At the loading end of a bag conveyor a thin sheet table overhangs the frame. Two of these parts, one on each side, hold it up. Distances count from the end of the frame's side wall, heights from the underside of the table's sheet.

- Frame: upright side walls of 3 mm stainless 304, their top edge 5 mm down.
- Table: 2 mm stainless, from 127 mm before the wall's end to 261 mm beyond it. Its sides fold down over the supports by 18 mm, with a 2 mm inside radius, and should hide them.
- Three M3 screws on each side only locate the table. They sit 4, 37 and 70 mm before the wall's end, 13 mm down.
- Belt tensioners beside the wall reach up to 20 mm below the sheet.
- A person may lean on the table's far end with 500 N. The sheet is not to be counted on.
- Wiped daily. 1,200 a year.

500 N at the table's end acts 261 mm beyond the last support, and two bars have to take it alone. Height helps most in bending, so each bar uses the full 18 mm that the table's folded side hides. That also keeps it 2 mm above the tensioners.

At 8 mm wide, the pair has a section modulus of about 810 mm³: 500 x 261 / 810 = 161 N/mm², below the yield of 304. The screw hole 4 mm before the wall's end leaves about 640 mm³, and the load acts 265 mm from it: 500 x 265 / 640 = 207 N/mm², just over the 205 at which annealed 304 may yield. The weld should run right up to the wall's end, but 4 mm of it relieves the hole too little to count on. The screws must therefore move up from 13 to 10 mm below the sheet, in the bars and in the table's sides. Nearer the bar's mid-height, the hole leaves about 780 mm³: 500 x 265 / 780 = 170 N/mm². Bars 6 mm wide would reach about 220, and 280 at the hole, and could stay bent.

The bar is round-edged flat stock, sawn to 372 mm. Its 2 mm edges fit the inside of the table's fold. It overlaps the wall by 117 mm and stands 5 mm above the wall's edge, which leaves a corner that can be welded from above. Stainless 304 suits both the weld and the wiping.

Three M3 threads go through each bar for the locating screws.

CAD program (build123d, mm):

```python
"""Table bearer. Round-edged flat bar that lies in the table's fold; its top is z = 0, and x = 0 is its end under the table, 117 mm before the wall's end.
It is welded from above, clear of the belt tensioner. BEARER_X, TABLE_SCREWS and the table's heights are places in the whole machine, where the
wall ends at x = 664."""

from build123d import *

TABLE_TOP = 395
TABLE_H = 20
TABLE_T = 2
TABLE_SCREWS = (594, 627, 660)
TABLE_SCREW_Z = 380
TABLE_SCREW_M = 3
BEARER_X, BEARER_L, BEARER_W, BEARER_H = 547, 372, 8, TABLE_H - TABLE_T
BACK = (-90, 0, 0)
HANG = (Align.CENTER, Align.CENTER, Align.MAX)


def drill(way, places, d, depth):
    """Holes into a face that looks that way."""
    with Locations(*[Location(p, way) for p in places]):
        Cylinder(d / 2, depth, align=HANG, mode=Mode.SUBTRACT)


with BuildPart() as bar:
    with BuildSketch(Plane.YZ):
        RectangleRounded(BEARER_W, BEARER_H, TABLE_T, align=(Align.CENTER, Align.MAX))
    extrude(amount=BEARER_L)
    drill(BACK, [(x - BEARER_X, BEARER_W / 2, TABLE_SCREW_Z - TABLE_TOP + TABLE_T) for x in TABLE_SCREWS], TABLE_SCREW_M, BEARER_W)

result = bar.part
```
